Small job: the support that holds a sheet-metal cover over a valve bay. The bay's floor is 6.35 mm steel, and the cover's underside lies 81.65 mm above the floor's top face. Each support is fixed from below by an M5 x 16 countersunk screw, flush in the floor, and takes an M5 x 10 button screw from above through 2.3 mm of cover.

The tightest place has a circuit board's edge 11 mm from the support's axis. Allow for a person leaning 500 N on one point. The cover comes off regularly for service, indoors. 45 a year.

A plain round post does it, turned from 12.7 mm 6061-T6 bar. The bar's outside stays as it comes, so the lathe only faces it to 81.65 mm, chamfers both ends by 0.5 mm and taps them.

Around an M5 thread the section is π/4 × (12.7² - 5²) = 107 mm², so 500 N gives under 5 MPa. The diameter also leaves 4.6 mm to the circuit board.

Both ends have the same M5 thread, 12 mm deep, so the post can't go in upside down. The lower screw enters by 16 - 6.35 = 9.7 mm and the upper one by 7.7 mm. Neither reaches the bottom, and both have more than one and a half diameters of aluminium thread for repeated opening.

The part in FreeCAD (millimetres):

```python
"""Lid post."""

import FreeCAD as App
import Part
from FreeCAD import Vector

G18, UNF_12, UNF_58 = 9.728, 12.7, 15.875  # G1/8 air port, 1/2-20 UNF, 5/8-18 UNF
pitch = {3: 0.5, 4: 0.7, 5: 0.8, 6: 1.0, 8: 1.25, 10: 1.5, 12: 1.75, 16: 1.5, G18: 0.907, UNF_12: 1.27, UNF_58: 1.411}
core = {3: 2.5, 4: 3.3, 5: 4.2, 6: 5.0, 8: 6.8, G18: 8.8, UNF_12: 11.5, UNF_58: 14.5}
run_out = 2  # pitches of drilled hole below a blind thread
lead_in = 0.5
base_h = 89
floor_z = 1
floor_t = 6.35
floor_top = floor_z + floor_t
post_d = 12.7
post_thread = 12


def rims(piece, *wanted):
    """The circular edges about Z, each given by its diameter and height."""
    return [e for e in piece.Edges if isinstance(e.Curve, Part.Circle) for d, z in wanted
            if abs(2 * e.Curve.Radius - d) < 0.002 and (e.Curve.Center - Vector(0, 0, z)).Length < 0.002]


def drilled(piece, d, depth, origin, normal):
    return piece.cut(Part.makeCylinder(d / 2, depth, origin, normal * -1))


def tapped(piece, d, depth, origin, normal):
    piece = drilled(piece, d, depth, origin, normal)
    return drilled(piece, core[d], depth + run_out * pitch[d], origin, normal)


post_h = base_h - floor_top

post = Part.makeCylinder(post_d / 2, post_h)
post = post.makeChamfer(lead_in, rims(post, (post_d, 0), (post_d, post_h)))
post = tapped(post, 5, post_thread, Vector(0, 0, 0), Vector(0, 0, -1))
post = tapped(post, 5, post_thread, Vector(0, 0, post_h), Vector(0, 0, 1))

result = post
Part.show(result)
```
